Two upright walls flank the drive wheel of an autonomous pallet truck and tie its front to the cross bulkhead. 240 a year; one shape should serve both sides. Positions are (distance behind the bumper line, height above the floor), in mm.

- Bulkhead face at 410; underside no lower than 45.
- Lift pins, 16 diameter, at (360, 165) and (360, 405), up to 7 kN each.
- Drive ledge from 135 to 295, at height 413 to 428, pushed up with 2.8 kN.
- Front plate against 34.4: M5 at heights 70, 150, 215. It ends at 232.
- Electrics plate against 130: M5 at 270, 488, 660.
- Scanner bracket: M8 at (48 and 88, 110).
- Battery and dock: M6 at (382, 656), (238 and 350, 661).
- Electric units: M4 at heights 606 and 674, distances 180, 284, 302, 342, 358, 398; at (338 and 386, 428 and 476); at (71 and 119, 145 and 181).

The wall has to join a heavily loaded linkage, the drive and many small units in one plane. A flat laser-cut plate of S235, welded to the bulkhead, does that without a fold.

I make it 10 thick. A lift pin then presses with 7,000 / (16 × 10) = 44 MPa. The front and electrics plates can also screw straight into the wall's edge: an M5 thread leaves 2.5 of steel on each side and runs 14 deep.

The outline steps back from 34.4 to 130 above height 232, where the front plate ends. The electrics plate begins at 238, clear of the 4 radius in the step. The top is at 680, just over the highest unit screws.

Two windows with 25 radii save about 2.6 kg. The band between them, from 385 to 455, stays whole because the drive ledge pushes there.

All unit holes go right through, and every wall has both sides' patterns, so left and right are the same piece. The pin bores are reamed after welding and have 0.5 chamfers.

The part in CadQuery (millimetres):

```python
"""Inner wall. One wall for both sides: it has the holes of the battery, its dock and the guard's socket, and of the fuses and contactors."""

import cadquery as cq


def both(*points):
    """The points, and their mirror images about the second axis."""
    return [(s * p[0], *p[1:]) for p in points for s in SIDES]


def corners(dx, dy):
    return both((dx, -dy), (dx, dy))


SIDES = (1, -1)
PITCH = {3: 0.5, 4: 0.7, 5: 0.8, 6: 1, 8: 1.25, 10: 1.5, 12: 1, 16: 2, 20: 1.5, 22: 1.5}  # M12, M20 and M22 are fine threads
LEAD_IN = 0.5
SKIN = 3.4  # formed wall
SHELL_FRONT = 25
SCANNER_AT = (362, 68, 65)
BRACKET_HOLES = [(-20, 45), (20, 45)]
PLATE, BELLY = 10, 45
BULKHEAD_Y = 410
FRONT_Y, FRONT_T, FRONT_TOP = SHELL_FRONT + SKIN, 6, 232
SHELF_Z, SHELF_T = 185, 10
BAY_FLOOR = SHELF_Z + SHELF_T
WALL_TOP, WALL_WINDOWS, EDGE_TAP = 680, [(175, 315, 250, 385), (175, 305, 455, 570)], 14
FRONT_SCREWS = (70, 150, 215)  # the front plate comes off, and wheel and motor are changed through the gap
LUG_REACH = 50
BATTERY_AT = (-288, 304)
RUNNER = (156, 24, 6)
BATTERY_TAB = (-78, 455)
DOCK_AT = (294, 661)
DOCK_HOLES = both((56, 0))
CRANK_PIN, LINK_RISE = (BULKHEAD_Y - LUG_REACH, 165), 240
PIN_D = 16
RACK_Y = 130
CHANNEL_Z = 488  # the leads run across the plate between its two rows of units, and leave through its slots
RACK_SCREWS = (270, CHANNEL_Z, 660)
EAR = 12
BAY_UNITS = {  # on the right inner wall, behind the side cover
    "Main fuse": ((232, 640), (116, 56, 45), 0, ["pump_minus battery_minus steering pump switched", "traction traction_minus converter precharge live"]),
    "Pump contactor": ((322, 640), (52, 56, 55), 0, ["in coil", "out -"]),
    "Main contactor": ((378, 640), (52, 56, 55), 0, ["out in", "live coil"]),
    "Precharge relay": ((362, 452), (60, 36, 35), 0, ["link coil"]),
}
CORNER_UNITS = {"Guard block": ((-95, 163), (60, 24, 20), 0, ["controller edge"])}  # on the left inner wall, below the shell; the guard unplugs here


def ear_holes(width, height, depth):
    return corners(width / 2 - EAR / 2, (height + EAR) / 2)


def unit_screws(units):
    return [(at[0] + x, at[1] + y) for at, size, *_ in units.values() for x, y in ear_holes(*size)]


def window(x0, x1, y0, y1, r):
    return (
        cq.Workplane("XY")
        .box(x1 - x0, y1 - y0, PLATE, centered=False)
        .edges("|Z")
        .fillet(r)
        .translate((x0, y0, 0))
    )


def tapped(d, depth):
    """A blind thread, drilled three pitches deeper."""
    drill = d - PITCH[d]
    end = depth + 3 * PITCH[d]
    return (
        cq.Workplane("XY")
        .polyline([(0, 0), (0, d / 2), (depth, d / 2), (depth, drill / 2), (end, drill / 2), (end + 0.3 * drill, 0)])
        .close()
        .revolve(360, (0, 0), (1, 0))
    )


UPPER_PIN = (CRANK_PIN[0], CRANK_PIN[1] + LINK_RISE)


def on_battery(x, y):
    """A point of the battery's floor plan in the truck."""
    return BATTERY_AT[0] - x, BATTERY_AT[1] - y


WALL_FRONT, TAB_AT = FRONT_Y + FRONT_T, (on_battery(0, BATTERY_TAB[0])[1], BAY_FLOOR + RUNNER[2] + BATTERY_TAB[1])
WALL_TAPS = [(RACK_Y, z) for z in RACK_SCREWS] + [(WALL_FRONT, z) for z in FRONT_SCREWS]

wall = (
    cq.Workplane("XY")
    .polyline([(WALL_FRONT, BELLY), (BULKHEAD_Y, BELLY), (BULKHEAD_Y, WALL_TOP), (RACK_Y, WALL_TOP), (RACK_Y, FRONT_TOP), (WALL_FRONT, FRONT_TOP)])
    .close()
    .extrude(PLATE)
    .edges("|Z")
    .edges(cq.selectors.NearestToPointSelector((RACK_Y, FRONT_TOP, PLATE / 2)))
    .fillet(4)
)
for opening in WALL_WINDOWS:
    wall = wall.cut(window(*opening, 25))

for d, points in [
    (PIN_D, [CRANK_PIN, UPPER_PIN]),
    (8, [(SCANNER_AT[1] + y, SCANNER_AT[2] + z) for y, z in BRACKET_HOLES]),
    (6, [TAB_AT, *[(DOCK_AT[0] + y, DOCK_AT[1] + z) for y, z in DOCK_HOLES]]),
    (4, unit_screws(BAY_UNITS) + [(-y, z) for y, z in unit_screws(CORNER_UNITS)]),
]:
    wall = wall.cut(cq.Workplane("XY").pushPoints(points).circle(d / 2).extrude(PLATE))

wall = wall.edges("%CIRCLE").filter(lambda e: abs(e.radius() - PIN_D / 2) < 1e-4).chamfer(LEAD_IN)

for p in WALL_TAPS:
    wall = wall.cut(tapped(5, EDGE_TAP).translate((*p, PLATE / 2)))

result = wall
```
